A moulded PVC pipe fitting needs a label for its size and lot, stuck on before it is bagged.

- Surface: a smooth barrel 44.2 mm across, tapering by 0.6° a side.
- Free area: 50 mm around the barrel and 20 mm along it, between a grip rib and a recessed date mark.
- Content: a 10 mm square code beside three short lines of 2 mm text, with 1 mm margins.
- It meets splashes of water and dilute chemicals, 0 to 50 °C, and hands in gloves.
- One person applies it at a bench, with no curing.
- 5,000 a year.

The code and its margins need 12 mm of height. Beside it, 8 mm of text and three margins bring the width to 21 mm. That takes 54° of the barrel and leaves plenty of the free area for placing it by hand.

I use polyester film with its own adhesive, since water doesn't soften it as it does paper. It is 0.1 mm thick. Bent to a 22 mm radius, its surface strains by only 0.05 / 22 = 0.2%, so the corners have little urge to lift. Over 12 mm of height the barrel's radius changes by 0.13 mm, so a plain rectangle lies flat enough and needs no curved outline. A steel-rule die cuts it from the roll.

CAD program (CadQuery, mm):

```python
"""Label."""

from math import degrees, radians, tan
import cadquery as cq

DRAFT = 0.6
SLOPE = tan(radians(DRAFT))
BARREL_D = 44.5
COLLAR_Z = 22
LABEL_W = 21
LABEL_H = 12
LABEL_T = 0.1
LABEL_Z = 8.8
LABEL_R = BARREL_D / 2 - (COLLAR_Z - LABEL_Z) * SLOPE
LABEL_ARC = degrees(LABEL_W / (LABEL_R + LABEL_T / 2))

label = (
    cq.Workplane("XZ")
    .moveTo(LABEL_R + LABEL_T / 2, 0)
    .rect(LABEL_T, LABEL_H)
    .revolve(LABEL_ARC, (0, 0, 0), (0, 1, 0))
)

result = label
```
